Three keys and a lamp on a litter box must work through a plastic panel with wet or dusty hands, and no water may reach the circuit board behind. Measure from the board's face, at the middle key. Switches 5.1 mm high stand at −20, 0 and 20 mm, and a lamp at 10 mm. The panel has 12.8 mm holes over the switches and a 3.8 mm hole over the lamp. Its outer face is 13 to 13.5 mm above the board. Round them, a frame 60 x 20 mm outside, with 4 mm corners and about 1.5 mm wide, presses down 7.5 mm above the board. A finger presses with a few newtons. One is needed for each of 40,000 boxes a year.

One translucent silicone moulding can be keys, return springs, seal and light guide together.

It is a shallow cap, 60 x 20 mm and 7.9 mm high before it is clamped, open toward the board. Its rim is 1.5 mm thick and stands under the panel's frame, which clamps it to the board and seals it without screws or glue. A rim 7.5 mm high would only fill the gap of 7.5 mm, and nothing would squeeze it. So the rim's foot reaches 0.4 mm further toward the board, which makes the rim 7.9 mm high. The frame squeezes it by 0.4 mm, or 5%, and brings roof, keys and plungers to the heights given here.

The roof is only 0.8 mm thick, so it flexes under a light press and lifts the key again. Each key is 12 mm across and ends 14 mm above the board, a little proud of the panel, so it can be found by touch. It has 0.4 mm of room in its hole. Beneath it a 4 mm plunger stops 0.2 mm above the switch, so clamping the rim does not press the switch.

A 3 mm column over the lamp rises to 13.4 mm, about level with the panel, and carries the light out.

CAD program (OpenSCAD, mm):

```openscad
// Keypad.

$fn = 96;

DRAFT = 0.7;
KEY_PITCH = 20;
KEY_D = 12;
KEY_TOP = 47;
KEYPAD = [60, 20];
KEYPAD_H = 7.5;
SQUEEZE = 0.4;  // the rim's foot reaches that far past the board's face, until the frame squeezes it
BUTTON_W = 33;
LAMP_U = KEY_PITCH / 2;
LAMP_D = 3;
SWITCH_H = 5.1;

KEYS = [for (k = [-1:1]) [k * KEY_PITCH, 0]];

top = KEY_TOP - BUTTON_W;
eps = 0.01;

// A round boss or pin, d across at z0, that widens by draft a side on its way to z1.
module taper(d, z0, z1, draft = DRAFT) {
    length = abs(z1 - z0);
    translate([0, 0, z0])
        mirror([0, 0, z1 < z0 ? 1 : 0])
            cylinder(h = length, r1 = d / 2, r2 = d / 2 + length * tan(draft));
}

// A boss like taper, from its top z0 down to z1, with the top edge rounded by r.
module key(d, z0, z1, r, draft = DRAFT) {
    steps = 24;
    x = d / 2 + r * tan(draft) - r / cos(draft);  // centre of the rounding
    rotate_extrude()
        polygon(concat(
            [[0, z0], [0, z1], [d / 2 + (z0 - z1) * tan(draft), z1]],
            [for (i = [0:steps])
                let (a = draft + (90 - draft) * i / steps)
                [x + r * cos(a), z0 - r + r * sin(a)]]
        ));
}

// A rib or pocket, w by h with corners r, from z0 up to z1.
module pad(w, h, z0, z1, r) {
    translate([0, 0, z0])
        linear_extrude(height = z1 - z0)
            offset(r = r)
                square([w - 2 * r, h - 2 * r], center = true);
}

module keypad() {
    difference() {
        union() {
            pad(KEYPAD[0], KEYPAD[1], -SQUEEZE, KEYPAD_H, 4);
            for (p = KEYS)
                translate(p)
                    key(KEY_D, top, KEYPAD_H - eps, 1);
            translate([LAMP_U, 0])  // light guide
                taper(LAMP_D, top - 0.6, KEYPAD_H - eps);
        }
        pad(KEYPAD[0] - 3, KEYPAD[1] - 3, -SQUEEZE - eps, KEYPAD_H - 0.8, 2.5);
    }
    for (p = KEYS)  // plungers over the switches
        translate(p)
            taper(4, SWITCH_H + 0.2, KEYPAD_H);
}

keypad();
```
